- Ends the top of a free-standing column and carries the turning arm of a sack manipulator.
- Below: a round steel tube, 152.4 mm outside, 6.35 mm wall, upright, joined for good.
- Above: a 6.35 mm brake disc, then a spindle. The spindle's pilot, 129.9 mm in diameter, reaches 12 mm below the disc and centres everything on the column's axis.
- Six M12 bolts on a 198 mm circle, the first at 30 degrees, go up into the spindle. A wrench must reach their heads from below; washers are 24 mm.
- Load: 2.9 kN m of tilting from any side in daily use, 4.2 kN m as a rare peak.
- The disc has to lie flat, as a brake pad runs 4 mm from it.
- Indoors, dusty. 40 a year.

This ring turns the tilting moment into bolt forces and gives the disc a flat seat. It is S235, because it's welded to the tube. I laser-cut it from 19 mm plate and face both sides to 18 mm, so that the disc doesn't take up the unevenness of rolled plate. During welding it is bolted to a strongback, so that it stays flat.

The worst bolt carries 14 kN at the peak, 23 mm outside the tube. Spread over a sixth of the tube's circumference, 80 mm, that bends the 18 mm plate with about 75 MPa. At 12 mm it would be about 170.

The bore is 130 mm, 0.1 mm over the pilot. It is smaller than the tube's inside, so the ring covers the tube's whole wall. A laser can't hold that 0.1 mm in 19 mm plate, so it cuts the bore at 127 mm, and I turn it to 130 when I face the ring. Welding can draw it in a little, so a 129.95 mm plug is tried in it afterwards, and a tight bore is eased. The outside is 228 mm, which leaves 3 mm beyond the washers. The six holes are 13.5 mm.

CAD program (CadQuery, mm):

```python
"""Column flange. Faced on both sides; it is bolted to a strongback while it is welded, which keeps it flat."""

import cadquery as cq

FLANGE_D = 228
FLANGE_T = 18
SPINDLE_PCD = 198
SPINDLE_PILOT_D = 130

flange = (
    cq.Workplane("XY")
    .circle(FLANGE_D / 2)
    .circle(SPINDLE_PILOT_D / 2)
    .extrude(FLANGE_T)
    .faces(">Z")
    .workplane(origin=(0, 0, FLANGE_T))
    .polarArray(SPINDLE_PCD / 2, 30, 360, 6)
    .hole(13.5)
)

result = flange
```
